Shaft of a servo motor that drives a robot's main axis through a pinion. Two go into each robot: 1,200 a year. Positions count from the motor's flange face, positive toward the pinion.

- Torque 20 N·m, 42 at peak; the pinion's tooth force, 1.6 kN, acts at +40
- Pinion: bore 22, from +14, with a 6 × 6 × 20 key and an M8 end screw
- Seal lip on Ø25, between −3 and +4
- Front bearing 6205: −21 to −6, locates the shaft
- Magnet rotor: bore 28, −128 to −36, held by interference
- Rear bearing 6204: −158 to −144, slides in its shield against a spring washer, which allows little error in length
- Brake hub: bore 18, −198 to −167, same key
- Encoder disc: bore 10 with a flat, clamped at −199 by an M3 screw

Everything on this shaft slides on from one end or the other, so the diameters fall both ways from a collar of Ø32: 25 and 22 toward the pinion; 28, 20, 18 and 10 toward the encoder, from whose end the rotor goes on. Each step is also its neighbour's shoulder, except the collar's rear face, which stops 5 mm short of the rotor and leaves the grinding wheel room to run out. The collar, from −31 to −21, is there for the front bearing: a 6205, whose bore has an edge rounded by 1 mm or more, needs a shoulder of about Ø30.6. Less its chamfer, the rotor's Ø28 would end at Ø27.5, about 3 mm too small; the collar's face ends at Ø31.4.

Bending is greatest at the front bearing: 1.6 kN × 53.5 mm = 86 N·m, which on Ø25 gives 56 MPa. 42CrMo4 carries that reversing load easily.

The shaft is turned, its two keyways are milled, and all seats are ground in one holding, so that rotor, bearings and pinion run true together. That alone would leave the seal's track too soft: at the motor's 4500 rpm the lip runs at 5.9 m/s, which calls for 55 HRC, and quenched and tempered 42CrMo4 has about 30. The Ø25 is therefore induction-hardened from −3 to +4, to at least 55 HRC and 1 mm deep, before it is ground. The rotor's seat is 0.05 mm over its bore for a shrink fit; the pinion's is 0.02 under, so the pinion can be changed, and key and end screw hold it. The shoulders that set the stack are held to 0.05 mm for the spring washer's sake. A 1 mm flat on the tail clocks the encoder disc.

The part in build123d (millimetres):

```python
"""Main motor shaft."""

import math
from typing import NamedTuple
from build123d import *

LEAD = 0.5  # lead-in chamfer
SLIP, PRESS, SHRINK = 0.02, 0.03, 0.05  # off a shaft, on it, and on it from 24 across
RING_FIT = 0.01
PITCH = {3: 0.5, 4: 0.7, 5: 0.8, 6: 1, 8: 1.25, 10: 1.5, 12: 1.75, 16: 2, 20: 2.5}
CLEAR = {3: 3.4, 4: 4.5, 5: 5.5, 6: 6.6, 8: 9, 10: 11, 12: 13.5, 16: 17.5, 20: 24}
COUNTERBORE = {4: 8, 5: 10, 6: 11, 8: 15, 10: 18, 12: 20, 16: 26, 20: 44}
DRILL_POINT, JIG_POINT = 140, 118


def point(way, level, at=(0, 0)):
    """A point at a level along an axis; at gives its other two coordinates, in the order x, y, z."""
    k = "XYZ".index(way[1])
    return Vector(*at[:k], level, *at[k:])


def face(way, level=0, at=(0, 0)):
    """The plane there that looks along way."""
    return Plane(point(way, level, at), x_dir=(0, 1, 0) if way[1] == "X" else (1, 0, 0), z_dir=point(way, int(way[0] + "1")))


def spot(way, level=0, at=(0, 0)):
    return face(way, level, at).location


def polar(r, angle, about=(0, 0)):
    return about[0] + r * math.cos(math.radians(angle)), about[1] + r * math.sin(math.radians(angle))


def circle(d, count, start=0, about=(0, 0)):
    return [polar(d / 2, start + 360 * k / count, about) for k in range(count)]


def corners(u0, v0, u1, v1):
    return [(u0, v0), (u1, v0), (u1, v1), (u0, v1)]


def outline(way, level, points, radius=0, inset=0):
    """A polygon with round corners, sketched on the plane that looks along way."""
    plane = face(way, level)
    flat = [tuple(plane.to_local_coords(point(way, level, p)))[:2] for p in points]
    if sum(a[0] * b[1] - a[1] * b[0] for a, b in zip(flat, flat[1:] + flat[:1])) < 0:
        flat.reverse()
    with BuildSketch(plane) as sketch:
        Polygon(*flat, align=None)
        if inset:
            offset(amount=-inset, kind=Kind.INTERSECTION)
        if radius:
            fillet(sketch.vertices(), radius)
    return sketch.sketch


def spin(points, on=Plane.XY, radius=0, mode=Mode.ADD):
    """Revolves a section of (diameter, height) points about the plane's normal."""
    with BuildSketch(Plane(on.origin, x_dir=on.x_dir, z_dir=-on.y_dir)) as sketch:
        Polygon(*[(d / 2, z) for d, z in points], align=None)
        if radius:
            fillet([v for v in sketch.vertices() if v.X > 1], radius)
    revolve(sketch.sketch, Axis(on.origin, on.z_dir), mode=mode)


class Steps(NamedTuple):
    """A turned section from z = start: (diameter, up to z) outside and inside, all outer corners chamfered."""

    start: float
    outside: list
    inside: list = ()
    edge: float = LEAD

    def section(self):
        def side(steps):
            levels = [self.start, *(z for _, z in steps)]
            return [Vector(d / 2, z) for (d, _), a, b in zip(steps, levels, levels[1:]) for z in (a, b)]

        rim, out = side(self.outside) + side(self.inside or [(0, self.outside[-1][1])])[::-1], []
        for before, here, after in zip(rim[-1:] + rim, rim, rim[1:] + rim[:1]):
            size = min(self.edge, 0.4 * (here - before).length, 0.4 * (after - here).length)
            broken = size > 0.1 and here.X > 0 and (here - before).cross(after - here).Z > 0
            out += [here + (p - here).normalized() * size for p in (before, after)] if broken else [here]
        return [(2 * p.X, p.Y) for p in out]


class Holes(NamedTuple):
    """Holes for screws of size m (or reamed or drilled to m) in the face that looks along way."""

    kind: str  # "clear", "sunk", "tap", "tap through", "ream" or "drill"
    m: float
    way: str
    level: float
    at: list
    depth: float
    bore: float = 0  # depth of the counterbore
    frame: Location = Location()
    blind: bool = False  # drilled or reamed in a jig, and ends in the metal
    fine: float = 0  # the pitch, if it isn't the coarse one

    @property
    def pitch(self):
        return self.fine or PITCH[self.m]

    @property
    def d(self):
        return CLEAR[self.m] if self.kind in ("clear", "sunk") else round(self.m - self.pitch + 0.01, 1) if "tap" in self.kind else self.m - 0.2 * (self.kind == "ream")

    @property
    def drilled(self):
        return self.depth + (2.5 * self.pitch if self.kind == "tap" else 1.5 if self.kind == "ream" and not self.blind else 0)

    def places(self):
        return [self.frame * spot(self.way, self.level, p) for p in self.at]

    def solids(self):
        sized = [(self.m, 0), (self.m, -self.depth), (self.d, -self.depth)]
        mouth = {"sunk": [(2.24 * self.m, 0), (self.d, self.d / 2 - 1.12 * self.m)], "tap": sized, "ream": sized}
        d = self.m if self.kind == "tap through" else self.d
        wall = [(COUNTERBORE[self.m], 0), (COUNTERBORE[self.m], -self.bore), (d, -self.bore)] if self.bore else mouth.get(self.kind, [(d, 0)])
        tip = d / 2 / math.tan(math.radians((JIG_POINT if self.blind else DRILL_POINT) / 2))
        with BuildPart() as hole:
            spin(dict.fromkeys([(0, 0), *wall, (d, -self.drilled), (0, -self.drilled - tip)]))
        return [place * hole.part for place in self.places()]

    def threads(self):
        return [{"male": False, "d": self.m, "pitch": self.pitch, "from": list(p.position), "to": list((p * Pos(0, 0, -self.depth)).position)} for p in self.places()]


class Flat(NamedTuple):
    """A milled face, pocket, window or keyway over the box (u0, v0, u1, v1), cut from top down to level."""

    way: str
    level: float
    top: float
    box: tuple
    radius: float = 12
    frame: Location = Location()

    def places(self):
        return [self.frame * spot(self.way, self.level)]

    def solids(self):
        u0, v0, u1, v1 = self.box
        with BuildPart() as room:
            with BuildSketch(face(self.way, self.level, ((u0 + u1) / 2, (v0 + v1) / 2))):
                if u1 - u0 == 2 * self.radius:
                    SlotOverall(v1 - v0, u1 - u0, rotation=90)
                else:
                    RectangleRounded(u1 - u0, v1 - v0, self.radius)
            extrude(amount=abs(self.top - self.level))
        return [self.frame * room.part]


def machine(cuts):
    """Takes the named features off the piece that is being built."""
    for cut in cuts.values():
        add(cut.solids(), mode=Mode.SUBTRACT, clean=False)


def key_seat(d, key, z):
    """A DIN 6885 keyway in a shaft, for a key (width, length) that begins at z."""
    return Flat("+X", d / 2 - 0.6 * key[0], d / 2 + 1, (-key[0] / 2, z, key[0] / 2, z + key[1]), key[0] / 2)


def key_top(d, width):
    return d / 2 + 0.4 * width + 0.2


def broach(d, width, z0=-200, z1=200):
    """The hub's keyway."""
    extrude(outline("+Z", z0, corners(0, -width / 2, key_top(d, width), width / 2)), z1 - z0, mode=Mode.SUBTRACT)


BEARINGS = {6000: (10, 26, 8), 6005: (25, 47, 12), 6202: (15, 35, 11), 6203: (17, 40, 12), 6204: (20, 47, 14), 6205: (25, 52, 15), 6805: (25, 37, 7), 6816: (80, 100, 10), 7001: (12, 28, 8)}


def journal(number):
    return BEARINGS[number][0] + RING_FIT


class Motor(NamedTuple):
    frame: int
    pilot: int
    bolt_circle: int
    bolt: int
    flange: int
    stack: tuple  # where front shield, stator, rear shield, brake and encoder end
    register: int
    rotor: int
    bearings: tuple
    seal: tuple
    nose: tuple  # the pinion's seat: diameter, from, to
    tail: tuple  # seats of the brake's hub and of the code disc
    key: tuple
    tie: int
    end_screw: int
    cap: int
    discs: int = 1  # of the brake

    @property
    def large(self):
        return self.frame > 100

    @property
    def body(self):
        return self.frame - 4

    @property
    def seats(self):
        """Where the front and the rear bearing begin."""
        return -6 - BEARINGS[self.bearings[0]][2], self.stack[2] + 5

    @property
    def core(self):
        return BEARINGS[self.bearings[0]][0] + 3

    @property
    def hub(self):
        """Across the flats of the brake's hub."""
        return self.tail[0] + 9

    @property
    def disc_levels(self):
        return [self.stack[2] - 11 - 7 * k for k in range(self.discs)]

    @property
    def keys(self):
        return (self.nose[0], self.key, self.nose[1] + 3), (self.tail[0], self.key, self.stack[3] + 6)

    @property
    def washer(self):
        return self.end_screw + 0.4, self.nose[0] + 7, math.ceil(self.end_screw / 2)

    @property
    def plugs(self):
        """The mouths of the power and of the encoder plug: at the side of the large motor, at the back of the small one."""
        if self.large:
            return face("+X", self.body / 2 + 20, (0, self.stack[1] + 18)), face("-Y", -self.cap / 2 - 12, (0, self.stack[4] + 18))
        return face("-Z", self.stack[3] - 20, (self.body / 2 - 8, 0)), face("-Z", self.stack[4] - 8)

    def bolts(self, about=(0, 0)):
        return circle(self.bolt_circle, 4, 45, about)

    def ties(self, kind, level, depth):
        return Holes(kind, self.tie, "-Z", level, circle((self.body + self.register) / 2, 4, 22.5), depth)

    def lead_hole(self, level, depth):
        return Holes("drill", 5, "-Z", level, [((self.body + self.register) / 4, 0)], depth)

    def encoder_holes(self, kind, level, depth):
        return Holes(kind, 3, "-Z", level, circle(self.cap + 8, 2, 135), depth)


MAIN = Motor(130, 110, 145, 8, 12, (-36, -128, -163, -201, -241), 100, 78, (6205, 6204), (25, 40, 7), (22, 14, 40), (18, 10), (6, 20), 5, 8, 84)
COLLAR_D, COLLAR_W = 32, 10  # the front bearing's shoulder; less its chamfer, it must reach 30.6


def motor_shaft_steps(m):
    front, rear, wide = *map(journal, m.bearings), BEARINGS[m.bearings[1]][2]
    return Steps(m.stack[3] - 14, [(m.tail[1] - SLIP, m.stack[3] + 2), (m.tail[0] + PRESS, m.stack[2] - 4), (rear, m.seats[1] + wide), (m.core + (SHRINK if m.large else PRESS), m.seats[0] - COLLAR_W),
                                   (COLLAR_D, m.seats[0]), (front, m.nose[1]), (m.nose[0] - SLIP, m.nose[2])], edge=0.3)


def motor_shaft_cuts(m):
    flat = Flat("+X", m.tail[1] / 2 - 1, m.tail[1] / 2 + 1, (-12, m.stack[3] - 22, 12, m.stack[3] - 1), 4)
    return {"pinion keyway": key_seat(*m.keys[0]), "brake keyway": key_seat(*m.keys[1]), "encoder flat": flat,
            "end thread": Holes("tap", m.end_screw, "+Z", m.nose[2], [(0, 0)], 2 * m.end_screw + 1), "tail thread": Holes("tap", 3, "-Z", m.stack[3] - 14, [(0, 0)], 8.5)}


m = MAIN
steps = motor_shaft_steps(m)  # the seal's track, from -3 to +4, is induction-hardened to 55 HRC before it is ground
cuts = motor_shaft_cuts(m)
teeth = None
keyway = None
grooves = ()
recesses = ()

with BuildPart() as piece:
    spin(steps.section())
    for d, z0, z1 in grooves:
        spin(corners(d, z0, 2 * d, z1), mode=Mode.SUBTRACT)
    for d, z0, z1 in recesses:
        spin(corners(0, z0, d, z1), mode=Mode.SUBTRACT)
    machine(cuts or {})
    if keyway:
        broach(*keyway)
    if teeth:
        teeth.hob()

result = piece.part
```
